- Carries and drives the upper feed roller of a wire-cutting machine, on an arm that swings to suit the wire. Two per machine, 1,000 a year.
- Positions are in mm along the axis, rearward from the front plate's face.
- Roller: 10 mm bore from −38 to −3, closed at −38 by a floor that an M5 screw pulls against the shaft's end. A 3 mm cross pin at −6 drives it.
- Front plate: 0 to 12, with a slot 15 mm wide in which the shaft swings.
- Two 6900 bearings (10×22×6) in the arm, at 14–20 and 40–46; a loose sleeve separates their inner rings, which are 13.8 mm across.
- Gear: 10 mm bore, 46 to 63, with a 3×3×10 key centred at 54.5 and a DIN 471 circlip behind it.
- Load: the wire presses with up to 145 N at −35; torque up to 2.1 N m, reversing.
- Indoors, among dust and clippings.

Roller, bearings and gear all have 10 mm bores, so the shaft is a 10 mm bar with one collar. I turn it from C45, mill keyseat and pin hole, then grind it between centres so that its seats run true to each other. Blackening gives light protection.

The collar is 13.5 mm thick and runs from −2 to 14. The front bearing's inner ring rests against it, and it passes the plate's slot with 0.75 mm on each side. The roller's hub stops 1 mm short of it, so the roller seats on the shaft's end alone.

Bearing seats are 10.005 mm for a light press; the gear's seat is 9.99 mm, so the gear slides on. Grooves at both shoulders let the grinding wheel run out.

The pin's hole and the groove behind the collar are the weakest sections. If this roller took all the torque, its rim would add 2.1 / 0.0175 = 120 N across the wire's 145 N, 188 N together. At the hole that gives 188 × 29 / 48 mm³ = 114 N/mm². C45 yields above 300. But the shaft turns under this load, so the stress reverses every turn, and fatigue decides: the hole's edge about doubles it, to 228 N/mm², and C45 with a drilled surface endures about 270. The hole holds, with little to spare.

The groove at 14, as drawn, does not. It is 9.6 mm across and further from the wire: 188 × 49 / 87 mm³ = 106 N/mm², and its square corners can triple that, to 318, so the shaft could crack there. Both corners must get a radius of 0.4 mm, which the chamfer of the bearing's ring clears. That brings the factor down to about 2.1 and the stress to 223 N/mm², much as at the hole.

The part in build123d (millimetres):

```python
"""Upper shaft."""

from build123d import *

ROLLER_FRONT = -48
ROLLER_L = 45
SHAFT_D = 10
SHAFT_NOSE = -38
SHOULDER_D = 13.5
DRIVE_PIN_Y = -6
NOSE_TAP = 12
DRIVE_PIN = (3, 14)
GEAR_KEY = (3, 1.8, 10)
HUB_SEAT = SHAFT_D - 0.01  # g6, under keyed gears
GEAR_Y = 53
GEAR_W = 10
GEAR_BOSS = 7
ARM_Y = 30
ARM_T = 32
CIRCLIP_GROOVE = (9.6, 1.1)
GEAR_KEY_Y = GEAR_Y + 1.5
COLLAR_Y = (ROLLER_FRONT + ROLLER_L + 1, ARM_Y - ARM_T / 2)  # on the upper shaft
JOURNAL = 0.005
RELIEF = (1.1, 0.2)
EDGE = 0.5
LOW = (Align.CENTER, Align.CENTER, Align.MIN)


def aimed(at, way):
    return Location(Plane(origin=at, z_dir=way))


def lathe(*points):
    """Half a section, as (radius, z), to revolve about z."""
    with BuildSketch(Plane.XZ) as half:
        Polygon(*points, align=None)
    return half.sketch


def stepped(start, *steps, edge=EDGE, relieved=()):
    """Half the section of a shaft that begins at start; each step is (diameter, z of its end). Ends and shoulders are chamfered; those at the levels in relieved have a groove."""
    points = [(0, start), (steps[0][0] / 2 - edge, start), (steps[0][0] / 2, start + edge)]
    for (d, z), (next_d, _) in zip(steps, steps[1:]):
        small, large, way = min(d, next_d) / 2, max(d, next_d) / 2, 1 if next_d > d else -1
        foot = [(small, z - way * RELIEF[0]), (small - RELIEF[1], z - way * RELIEF[0]), (small - RELIEF[1], z)] if z in relieved else [(small, z)]
        rim = [(large - 0.3, z), (large, z + way * 0.3)] if large - small > 0.9 else [(large, z)]
        points += (foot + rim)[::way]
    d, end = steps[-1]
    return lathe(*points, (d / 2, end - edge), (d / 2 - edge, end), (0, end))


def bore(points, d, z0, z1):
    """Holes along z between two levels."""
    with Locations(*[(x, y, min(z0, z1)) for x, y in points]):
        Cylinder(d / 2, abs(z1 - z0), align=LOW, mode=Mode.SUBTRACT)


def drill(points, way, d, depth):
    """Holes that enter at points and run along way."""
    with Locations(*[aimed(p, way) for p in points]):
        Cylinder(d / 2, depth, align=LOW, mode=Mode.SUBTRACT)


def keyseat(shaft_d, width, depth, length, z):
    """A DIN 6885 seat on the +x side of a shaft along z."""
    with BuildSketch(Plane.YZ.offset(shaft_d / 2 - depth)) as seat:
        with Locations((0, z)):
            SlotOverall(length, width, rotation=90)
    extrude(seat.sketch, amount=depth, mode=Mode.SUBTRACT)


def roller_shaft(*steps, relieved):
    """z runs along the axis, rearward from the front plate's face."""
    with BuildPart() as shaft:
        revolve(stepped(SHAFT_NOSE, *steps, relieved=relieved), Axis.Z)
        bore([(0, 0)], 5, SHAFT_NOSE, SHAFT_NOSE + NOSE_TAP)
        drill([(-SHAFT_D, 0, DRIVE_PIN_Y)], (1, 0, 0), DRIVE_PIN[0], 2 * SHAFT_D)
        keyseat(SHAFT_D, *GEAR_KEY, GEAR_KEY_Y)
    return shaft.part


def clip_groove(z, d=HUB_SEAT):
    """Steps of a 10 mm shaft up to and through a DIN 471 groove that begins at z."""
    return (d, z), (CIRCLIP_GROOVE[0], z + CIRCLIP_GROOVE[1])


result = roller_shaft((SHAFT_D - 0.03, COLLAR_Y[0]), (SHOULDER_D, COLLAR_Y[1]), (SHAFT_D + JOURNAL, GEAR_Y - GEAR_BOSS), *clip_groove(GEAR_Y + GEAR_W), (HUB_SEAT, GEAR_Y + GEAR_W + 3), relieved=COLLAR_Y)
```
